A laser head's cover glass is changed often, by hand, so it slides in and out sideways on this part. Datum: the beam's axis and the roof of the slot; mm.

- Slot: 38 wide, 9 high, with fully rounded sides. Its mouth is 24 from the axis, flared to 39.6 × 10.6 so that the ring slides in, and it is 40 deep. The beam's opening in its roof is 24 across.
- Round the mouth is a flat seat, 42 wide, from 14 above the roof to 12 below it, with an M4 thread 8 above the roof.
- Glass: 28 across less 0.08 of play, 4 thick. The beam needs 24 clear.
- A spring-loaded sealing ring, 28 across and 3 high when fitted, lies between glass and slot floor. A bead round it, 28.9 across, sits 0.4 to 1.6 under the glass and should hold ring and glass in the drawer.
- Gas at 12 bar pushes from below.
- No stray reflections of the beam, which is at 1070 nm. Forty a year.

The slot's height divides neatly: 3 mm for the ring, 4 for the glass and 2 left for a ledge above it. So the glass drops in from below into a 28 mm bore and rests under a ledge with a 24 mm opening. The gas presses it there with up to 740 N, but the ledge lies against the slot's roof and is only squeezed, at about 4.5 MPa.

A groove 29.2 mm across and 1.5 high, starting 0.2 under the glass, catches the ring's bead. Ring and glass then come out with the drawer.

The tongue is 37.8 × 8.8 mm, 0.2 under the slot each way, so it slides by hand. A front plate of 40 × 24 × 5 mm closes the mouth, doubles as the grip, and takes one M4 screw.

I mill it from 6061-T6 in three set-ups, with a disc cutter for the groove, and anodise it black against reflections. The black must be an inorganic one, from metal salts: the usual organic dyes look black to the eye, but reflect much of the light at 1070 nm.

The model, in FreeCAD:

```python
"""Glass drawer, about the beam's axis with z up: the slot's roof lies at z = -28, and its mouth faces +y."""

import FreeCAD as App
import Part
from FreeCAD import Vector

X = Vector(1, 0, 0)
Y = Vector(0, 1, 0)
Z = Vector(0, 0, 1)

CLEAR = {3: 3.4, 4: 4.5, 5: 5.5, 6: 6.6, 8: 9, 10: 11, 12: 13.5, 16: 17.5, 20: 22}

LEAD = 0.5  # lead-in chamfer of bores and shaft ends
LENS_D = 28
GLASS_T = 4
APERTURE = 24
DRAWER_SLOT, DRAWER_L, DRAWER_PLAY, DRAWER_FRONT, DRAWER_FRONT_T, DRAWER_SCREW = (38, 9), 40, 0.2, (0, 5.5, 40, 24), 5, 12.5
DRAWER_Y, DRAWER_TOP = 24, -28
DRAWER_MOUTH = Vector(0, DRAWER_Y, DRAWER_TOP - DRAWER_SLOT[1] / 2)
GLASS_RING_H = 3
RING_GROOVE = (29.2, 0.2, 1.5)
SLOT_FLOOR = DRAWER_TOP - DRAWER_SLOT[1]
GLASS_Z, GLASS_SEAT_H = SLOT_FLOOR + GLASS_RING_H, GLASS_T + GLASS_RING_H - DRAWER_PLAY


def spun(profile):
    """A solid of revolution about z, from (radius, z) corners."""
    points = [Vector(r, 0, z) for r, z in profile]
    face = Part.Face(Part.makePolygon(points + points[:1]))
    return face.revolve(Vector(0, 0, 0), Z, 360)


def slab(x, y, length, width, radius):
    corner = DRAWER_MOUTH + Vector(x - length / 2, 0, y - width / 2)
    box = Part.makeBox(length, DRAWER_FRONT_T, width, corner)
    corners = [e for e in box.Edges if e.BoundBox.XLength < 0.01 and e.BoundBox.ZLength < 0.01]
    return box.makeFillet(radius, corners)


def drawer_section():
    """The glass ring lifts it to the top of its slot."""
    length, height = (size - DRAWER_PLAY for size in DRAWER_SLOT)
    r = height / 2
    x = length / 2 - r
    centre = DRAWER_MOUTH + Z * (DRAWER_PLAY / 2)
    a, b = centre + Vector(-x, 0, -r), centre + Vector(x, 0, -r)
    c, d = centre + Vector(x, 0, r), centre + Vector(-x, 0, r)
    return Part.Face(Part.Wire([
        Part.LineSegment(a, b).toShape(),
        Part.Arc(b, centre + X * (x + r), c).toShape(),
        Part.LineSegment(c, d).toShape(),
        Part.Arc(d, centre - X * (x + r), a).toShape(),
    ]))


drawer = slab(*DRAWER_FRONT, 3)
drawer = drawer.fuse(drawer_section().extrude(Y * (DRAWER_PLAY - DRAWER_L))).removeSplitter()

# glass seat
r = LENS_D / 2
seat_z = GLASS_Z + GLASS_T
mouth_z = seat_z - GLASS_SEAT_H
drawer = drawer.cut(spun([(0, mouth_z), (r + LEAD, mouth_z), (r, mouth_z + LEAD), (r, seat_z), (0, seat_z)]))

# ring groove
groove_z = GLASS_Z - RING_GROOVE[1] - RING_GROOVE[2]
drawer = drawer.cut(Part.makeCylinder(RING_GROOVE[0] / 2, RING_GROOVE[2], Vector(0, 0, groove_z)))

# screw hole
drawer = drawer.cut(Part.makeCylinder(CLEAR[4] / 2, DRAWER_FRONT_T, DRAWER_MOUTH + Z * DRAWER_SCREW, Y))

# beam passage
drawer = drawer.cut(Part.makeCylinder(APERTURE / 2, DRAWER_TOP - seat_z, Vector(0, 0, seat_z)))

result = drawer
Part.show(result)
```
